Each of the robot's two lamps needs a clear front window that keeps out sea water at 20 m. That makes twenty windows a year.

The lamp's body has a pocket 22.1 mm across, with a lead-in cone at its mouth. At its bottom is a ledge that leaves an 18 mm opening for the light. A screwed bezel with a 15 mm opening closes the front, and its lip stands 5.1 mm above the ledge. The 6 W light source ends 0.5 mm behind the window.

Water presses the window onto the ledge with 0.2 MPa, about 77 N. The seal must also hold in a vacuum test on the bench, and it must not depend on how hard somebody tightens the bezel.

If tightening must not matter, the seal belongs on the rim and not under the bezel. I turn the window from cast acrylic rod, 22 mm across and 5 mm thick, with an O-ring groove round its edge, and polish it.

The groove's floor is 19.8 mm across, so 1.15 mm is left between it and the pocket's wall. An O-ring of 1.5 mm cord is squeezed by 23% there, whatever the bezel does. The bezel only keeps the window from falling out, with 0.1 mm of play.

The groove sets the thickness: it is 2.1 mm wide and leaves a land of 1.45 mm on each side. Strength would need far less. Over the 18 mm opening the water bends the disc with 1.24 × 0.2 × 9²/5² = 0.8 MPa. Small chamfers on both rims ease it past the pocket's mouth.

The model, in FreeCAD:

```python
"""Lamp window."""

import FreeCAD as App
import Part
from FreeCAD import Vector

GROOVE = {1.5: (2.1, 1.15), 2: (2.7, 1.55)}  # O-ring cord: width of its groove, and room from the groove's floor to the wall opposite
LENS_D = 22
LENS_T = 5
LENS_GROOVE_D = 19.8


def half_section(points):
    """The section of a turned piece, from (diameter, z) points."""
    corners = [Vector(d / 2, 0, z) for d, z in points]
    return Part.Face(Part.makePolygon(corners + corners[:1]))


def with_grooves(z_values, outside, bottom, cord):
    width = GROOVE[cord][0]
    return [p for z in z_values for p in ((outside, z), (bottom, z), (bottom, z + width), (outside, z + width))]


def turned(section):
    return half_section(section).revolve(Vector(0, 0, 0), Vector(0, 0, 1), 360)


def disc_section(d, t):
    return [(0, 0), (d - 0.6, 0), (d, 0.3), (d, t - 0.3), (d - 0.6, t), (0, t)]


LENS_GROOVE_Z = (LENS_T - GROOVE[1.5][0]) / 2


def make_lens():
    edge = disc_section(LENS_D, LENS_T)
    return turned(edge[:3] + with_grooves([LENS_GROOVE_Z], LENS_D, LENS_GROOVE_D, 1.5) + edge[3:])


result = make_lens()
Part.show(result)
```
